Fixed axle for two separate gears in a servo. Heights from the top of the housing's deck.

- Foot: pressed into a brass bush, bore 1.47, from -1.3 to 0.2.
- Tip: enters a countersunk brass bush, bore 1.50, from 9.4 to 10.9, as the cover is lowered on. The hole is closed above.
- Gears with 1.50 bores turn on it: one from 0.2 to 3.5 at up to 3,400 rpm, one from 3.5 to 9.2 at about 230 rpm.
- At stall the teeth push it sideways with 94 N at 5.0 and 40 N at 8.05, both the same way.
- Greased. 50,000 a year.

Bending decides the material. Taken as resting on the two bushes' inner edges, 9.2 mm apart, the pin carries 51 N at the foot and 51 x 4.8 = 245 N mm under the larger load. For a 1.48 mm pin that is 245 / 0.318 = 770 MPa. Mild steel would bend, so it is 100Cr6, hardened, which also resists wear from the gears.

Headed blanks are hardened and ground to 1.48 mm. One plain diameter serves all three fits: 0.01 mm tight in the foot bush, and 0.02 mm free in the gears and the tip bush.

The pin is 12.0 mm long. Standing on the bottom of its seat, it ends 0.2 mm short of the closed hole above, so it can't hold the cover off. Chamfers of 0.15 mm at both ends start the press and lead the tip into its countersink.

The model, in build123d:

```python
"""Centre pin. Origin: the middle of its foot end, 1.3 below the top of the deck.

The heights below count from the servo's underside; the top of the deck is UPPER_SEAM.
"""

from collections import namedtuple
from build123d import *

UPPER_SEAM = 24.3
Mesh = namedtuple("Mesh", "module pinion wheel face")
MESH_1, MESH_2, MESH_3, MESH_4 = Mesh(0.3, 10, 50, 1), Mesh(0.3, 10, 50, 1.5), Mesh(0.3, 15, 45, 2.3), Mesh(0.4, 13, 40, 3)
FLOAT = 0.2
GEAR_GAP = 0.2  # left between overlapping faces when the lower gear has risen and the upper one rests
PIN_BORE = 1.5
PIN_PLAY = 0.02
PIN_CHAMFER = 0.15
PIN_D = PIN_BORE - PIN_PLAY
BUSH_L = 1.5
WHEEL_1_Z = UPPER_SEAM + GEAR_GAP
WHEEL_2_Z = WHEEL_1_Z + MESH_1.face + FLOAT + GEAR_GAP
OUTPUT_Z = WHEEL_2_Z + MESH_2.face + FLOAT + GEAR_GAP
BELL_TOP = OUTPUT_Z + MESH_4.face
WHEEL_3_Z = BELL_TOP + FLOAT + GEAR_GAP
STACK_TOP = WHEEL_3_Z + MESH_3.face
UPPER_BUSH_Z = STACK_TOP + FLOAT
CENTRE_SEAT_Z = WHEEL_1_Z - BUSH_L
PIN_TOP = UPPER_BUSH_Z + BUSH_L - FLOAT
UP = (Align.CENTER, Align.CENTER, Align.MIN)
length = PIN_TOP - CENTRE_SEAT_Z

with BuildPart() as part:
    Cylinder(PIN_D / 2, length, align=UP)
    chamfer(part.edges().filter_by(GeomType.CIRCLE), PIN_CHAMFER)

result = part.part
```
